- A length of water tunnel that carries an electric propeller unit on its axis.
- Datum: the inlet end, with z along the flow.
- Inlet: enters a socket of 83 mm bore, 5 mm deep. Outlet: at z 60 it meets a tunnel of 74 mm bore, with four screw bosses for 2.9 mm screws at radius 46, at 45 degrees to the motor's arms.
- The propeller is 71 mm in diameter.
- The motor's base has four arms, 90 degrees apart. Their feet reach radius 38.5, are 7 mm wide and lie from z 4 to 14, each with a radial 2.9 mm screw at z 9. It goes in from the inlet.
- A 5 mm lead leaves at z 9.5, 25 degrees from an arm.
- 17 N of thrust, 0.35 N m at the peak; sea water.
- 6 a year.

The bore continues the tunnel's 74 mm and leaves 1.5 mm round the propeller. A 4 mm wall makes the outside 82 mm, which enters the 83 mm socket with 0.5 mm all round.

Four keyways, 7.4 mm wide and open to the inlet, take the feet. They are 1.6 mm deep and leave 2.4 mm of wall. The torque is 350 / (4 x 38) = 2.3 N at each foot. The feet have 0.2 mm of play on each side and the radial screws 0.15 mm in their 3.2 mm holes, so the screws can take the torque first, besides the thrust, about 4 N each. Together that is 5 N on a screw, 5 / (2.9 x 2.4) = 0.7 MPa on the wall, which ASA bears easily; if a screw gives, the keyway stops the foot from turning, and the other three screws hold the thrust, about 6 N each. A 6 mm slot, also open to the inlet, lets the lead slide in with its motor already wired.

Four ears, 4 mm thick, meet the bosses and share the thrust, about 4 N each. The duct is printed solid in ASA, standing on these ears, so they bend along their layers and the bore needs no support. The inlet's edge is bevelled inside and out.

The model, in CadQuery:

```python
"""Thruster duct."""

import cadquery as cq

SLIP = 0.4  # play of a foot across its keyway, both sides together
BORE, DUCT_D, DUCT_L = 74, 82, 60
EAR_R, EAR_D, EAR_T = 46, 9, 4
HUB_TO = 14
FOOT_W = 7
FOOT_TO = 38.5
ARM_SCREW_Z = 9
LEAD_ANGLE = 25
LEAD_Z = 9.5
LEAD_SLOT = 6
PASS = 3.2
HOOD_D = 85


def half_section(*points):
    """An outline of (radius, z) corners, to revolve about z."""
    return cq.Workplane("XZ").polyline(points).close()


def duct_features(body):
    """Ears, keyways for the base's feet, and a slot that the lead slides into from the inlet."""
    ear_plane = cq.Workplane("XY", origin=(0, 0, DUCT_L - EAR_T))
    ears = ear_plane.polarArray(EAR_R, 45, 360, 4).circle(EAR_D / 2).extrude(EAR_T)
    ear_from = DUCT_D / 2 - 2
    webs = (
        ear_plane.polarArray((ear_from + EAR_R) / 2, 45, 360, 4)
        .rect(EAR_R - ear_from, EAR_D)
        .extrude(EAR_T)
    )
    ear_holes = ear_plane.polarArray(EAR_R, 45, 360, 4).circle(PASS / 2).extrude(EAR_T)
    body = body.union(webs).union(ears).cut(ear_holes)

    keyway = cq.Workplane("XY").rect(2 * (FOOT_TO + 0.1), FOOT_W + SLIP).extrude(HUB_TO)
    body = body.cut(keyway).cut(keyway.rotate((0, 0, 0), (0, 0, 1), 90))

    for plane in ("YZ", "XZ"):
        arm_screws = (
            cq.Workplane(plane)
            .center(0, ARM_SCREW_Z)
            .circle(PASS / 2)
            .extrude(DUCT_D, both=True)
        )
        body = body.cut(arm_screws)

    slot = (
        cq.Workplane("YZ")
        .center(0, LEAD_Z - DUCT_L / 2)
        .slot2D(DUCT_L + LEAD_SLOT, LEAD_SLOT, 90)
        .extrude(HOOD_D)
        .rotate((0, 0, 0), (0, 0, 1), LEAD_ANGLE)
    )
    return body.cut(slot)


duct = half_section(
    (BORE / 2 + 1, 0),
    (DUCT_D / 2 - 0.6, 0),
    (DUCT_D / 2, 0.6),
    (DUCT_D / 2, DUCT_L),
    (BORE / 2, DUCT_L),
    (BORE / 2, 2),
).revolve(360, (0, 0, 0), (0, 1, 0))

result = duct_features(duct)
```
